- Carries a small voice coil above a chassis floor and centres it, together with a second upright that crosses it at the middle.
- Datum: the floor's top face, under the coil's centre.
- Coil: 1.9 mm bore, 2.45 mm outside, sharp lower edge at the bore; its underside is to lie at 1.35 mm.
- A magnet moves in the bore and comes down to 1.70 mm above the floor.
- Crossing plate: 0.05 mm thick, at right angles, lowered from above. It has a slot from its lower edge up to 0.695 mm.
- Floor: 0.05 mm thick, with a mortise 0.84 × 0.08 mm along the chassis.
- The nearest upright face is 1.52 mm behind the coil's centre.
- The coil pushes up and down with 2.5 mN, 20 times a second.
- Quantity: 10 a year, for dry rooms.

The coil has to stand centred without a jig, so the support's outline does the centring. It is cut by laser from 0.05 mm aluminium foil and stands on edge.

Two shoulders at 1.35 mm carry the coil. They are 2.7 mm wide over all, 0.125 mm beyond the winding on each side, which leaves a place for glue. Between them a step 1.88 mm wide enters the 1.9 mm bore. It is 0.2 mm high, so the magnet stays 0.15 mm above it, and its 0.05 mm chamfers lead the coil on. The corners at the step's foot are undercut, so that the coil's sharp edge sits down flat.

A slot 0.08 mm wide, open at the top, goes down to 0.675 mm. The crossing plate's slot ends 0.02 mm higher, so that plate reaches the floor before the slots meet. A tenon 0.8 mm wide fixes the position in the floor.

The part in build123d (millimetres):

```python
"""Coil support. Stands along the chassis; the cross plate drops into its halving slot.
Drawn lying flat: x runs along the chassis, y up from the floor's top face, and the coil's axis lies in mid-foil, at z = 0.025."""

from build123d import *

FOIL = 0.05  # aluminium: chassis, lever and wheels
KERF = 0.08  # the laser's finest focus, and so the narrowest slot
CORNER_R = KERF / 2  # inside corners of cut foil, and the reliefs beside tenons and folds
GLUE_PLAY = 0.02  # across a glued seat
TENON_W, TENON_H = 0.8, FOIL  # under each upright, flush with the base's underside
COIL_BORE = 1.9
COIL_SUPPORT_W, COIL_SUPPORT_H = 2.7, 1.35  # at rest the magnet stands 0.35 above the coil's middle; centred, it would feel no force
PILOT_H, PILOT_LEAD = 0.2, 0.05  # a step on both supports centres the coil by its bore


def beside(x, y, width):
    """Where the two reliefs lie at the root of a tenon or a fold."""
    return [(x + side * (width / 2 + CORNER_R), y) for side in (-1, 1)]


def tenoned(outline, edge, seat):
    """An upright's outline with a tenon from its lower edge down through the plate at seat."""
    with BuildSketch() as sketch:
        add(outline)
        with Locations((0, edge)):
            Rectangle(TENON_W, edge - seat + TENON_H, align=(Align.CENTER, Align.MAX))
        with Locations(*beside(0, edge, TENON_W)):
            Circle(CORNER_R, mode=Mode.SUBTRACT)
    return sketch.sketch


def coil_seat():
    """The outline of both coil supports: two shoulders, and between them the pilot, undercut for the coil's sharp edge."""
    pilot_w = COIL_BORE - GLUE_PLAY
    with BuildSketch() as sketch:
        Rectangle(COIL_SUPPORT_W, COIL_SUPPORT_H, align=(Align.CENTER, Align.MIN))
        Rectangle(pilot_w, COIL_SUPPORT_H + PILOT_H, align=(Align.CENTER, Align.MIN))
        chamfer(sketch.vertices().group_by(Axis.Y)[-1], PILOT_LEAD)
        with Locations(*[(side * pilot_w / 2, COIL_SUPPORT_H + CORNER_R) for side in (-1, 1)]):
            Circle(CORNER_R, mode=Mode.SUBTRACT)
    return sketch.sketch


outline = tenoned(coil_seat(), 0, 0)
with BuildPart() as part:
    with BuildSketch():
        add(outline)
        with Locations((0, COIL_SUPPORT_H)):
            SlotOverall(COIL_SUPPORT_H, KERF, rotation=90, mode=Mode.SUBTRACT)
    extrude(amount=FOIL)

result = part.part
```
